- Soft end stop for the shoulder and elbow joints of a robot arm. It meets a flat metal lug when a joint overruns at teaching speed.
- Energy: about 5 J a blow; the drive still carries the arm's weight. A metal stop takes over after about 7 mm of squeeze at the tightest joint. The lug never covers the buffer's whole face: at that joint it presses on about 34 mm of the 48 mm side, over the full 50 mm.
- It sits on a steel carrier plate, 48 x 50 mm. The lug's face is 30 mm from the plate when they first touch.
- Two M6 socket screws hold the plate, 13 mm to each side of its middle along the 50 mm side. Their heads are 10 mm across and lie on the plate; a hex key must reach them with the buffer in place.
- Grease and oil mist, 5 to 40 °C.
- Four per robot, 1,600 a year.

Grease rules out natural rubber, so this is nitrile, pressed in a mould. The block fills the carrier plate, 48 x 50 mm, and stands 30 mm high to meet the lug.

The screws are reached through two holes, 12 mm wide at the plate and 13 at the top. They clear the 10 mm heads, and the taper lets the mould's pins draw out. The sides lean in by 1° for the same reason.

About 2,090 mm² of rubber remains at half height, but at the tightest joint the lug presses on only 34 x 49.5 mm of it, less the two holes: about 1,440 mm². With a modulus near 5 MPa the stiffness is 5 x 1,440 / 30 = 240 N/mm, so 5 J squeezes it by √(2 x 5,000 / 240) = 6.5 mm. That is only just inside the 7 mm before metal meets metal. The hardness has to be settled by test, since a softer mix would bottom out.

The block is bonded to its plate over the whole foot, so a worn one is changed with its plate by two screws.

The part in FreeCAD (millimetres):

```python
"""Buffer."""

import FreeCAD as App
import Part
from FreeCAD import Vector
from math import cos, radians, sin, tan


def polar(r, angle, x=0, y=0):
    return (x + r * cos(radians(angle)), y + r * sin(radians(angle)))


def oblong(x0, x1, y0, y1):
    return [(x0, y0), (x1, y0), (x1, y1), (x0, y1)]


BUFFER_PLATE, BUFFER_CORNER, BUFFER_H, BUFFER_SPOTS = oblong(-24, 24, -25, 25), 4, 30, [(0, -13), (0, 13)]
BUFFER_DRAFT = 1


def sketch(outline, z, r, inset=0):
    """The wire of an upright oblong with corner radius r, drawn in by inset about the same corner centres."""
    (x0, y0), (x1, y1) = outline[0], outline[2]
    centres = oblong(x0 + r, x1 - r, y0 + r, y1 - r)
    arcs = [[Vector(*polar(r - inset, start + part, x, y), z) for part in (0, 45, 90)]
            for (x, y), start in zip(centres, (180, 270, 0, 90))]
    edges = []
    for arc, following in zip(arcs, arcs[1:] + arcs[:1]):
        edges.append(Part.Arc(*arc).toShape())
        edges.append(Part.LineSegment(arc[2], following[0]).toShape())
    return Part.Wire(edges)


inset = BUFFER_H * tan(radians(BUFFER_DRAFT))
buffer = Part.makeLoft([sketch(BUFFER_PLATE, 0, BUFFER_CORNER),
                        sketch(BUFFER_PLATE, BUFFER_H, BUFFER_CORNER, inset)], True, True)
for x, y in BUFFER_SPOTS:
    buffer = buffer.cut(Part.makeCone(12 / 2, 13 / 2, BUFFER_H, Vector(x, y, 0)))

result = buffer
Part.show(result)
```
